- Closes a slide-in drone battery, 44 V, and holds its two packs down.
- Datum: centre of the case's top, y toward the connector.
- Case top: 165 mm wide between its bevels, 262 long.
- Bosses for 2.9 mm thread-cutting screws at x = ±78.5, y = −126, −5 and 126, and at (0, 126).
- Packs: 1.88 kg each, tops 11 mm under the lid. Foam pads, 30 x 60 and 15 mm high when free, go between, at x = ±40, y = −34.5 and 75.5.
- When the battery is carried upside down, both packs weigh on the lid.
- Above the case top 5.5 mm are free, screw heads included.
- One per battery; 100 a year.

The lid is a cover and a clamp over a 44 V battery, so it should insulate. Phenolic laminate does, and a flat plate routed from sheet costs less than a printed one.

At 2 mm thick, with 2.4 mm screw heads, it leaves 1.1 mm of the 5.5 mm above. Upside down it carries 37 N. As a strip 250 mm wide over the 157 mm between screw rows, with a stiffness of 7 GPa, it bows about 1.7 mm. The pads are squeezed by 4 mm when fitted, so they still touch.

It is 165 x 262 mm with 2 mm corners, which keeps it inside the case's bevels. Seven 3.3 mm holes take the screws. The seventh, in the middle of the rear edge, ties the lid to the case at the connector.

CAD program (FreeCAD, mm):

```python
"""Battery lid; z from the case's top. The origin lies 35 mm from the centre of that top, toward the connector."""

import FreeCAD as App
import Part
from FreeCAD import Vector

CASE_W = 172
CASE_FRONT = -166
CASE_REAR = 96
LID_T = 2
CASE_BEVEL = (3.5, 9)                    # along the top, where the folded front arms pass
CASE_BOSSES = [(x, y) for x in (-78.5, 78.5) for y in (-161, -40, 91)]
WELL_BOSS = (0, 91)
CLEAR = {2: 2.4, 2.2: 2.6, 2.5: 2.9, 2.9: 3.3, 3: 3.4, 4: 4.5, 5: 5.5, 6: 6.6}


def holes(points, d):
    return [Part.makeCylinder(d / 2, LID_T + 2, Vector(x, y, -1)) for x, y in points]


BATTERY_SCREWS = [*CASE_BOSSES, WELL_BOSS]


def lid(shape, bosses):
    return shape.cut(holes(bosses, CLEAR[2.9]))


width = CASE_W - 2 * CASE_BEVEL[0]
shape = Part.makeBox(width, CASE_REAR - CASE_FRONT, LID_T, Vector(-width / 2, CASE_FRONT, 0))
corners = [e for e in shape.Edges if abs(e.CenterOfMass.z - LID_T / 2) < 1e-6]
shape = shape.makeFillet(2, corners)

result = lid(shape, BATTERY_SCREWS)
Part.show(result)
```
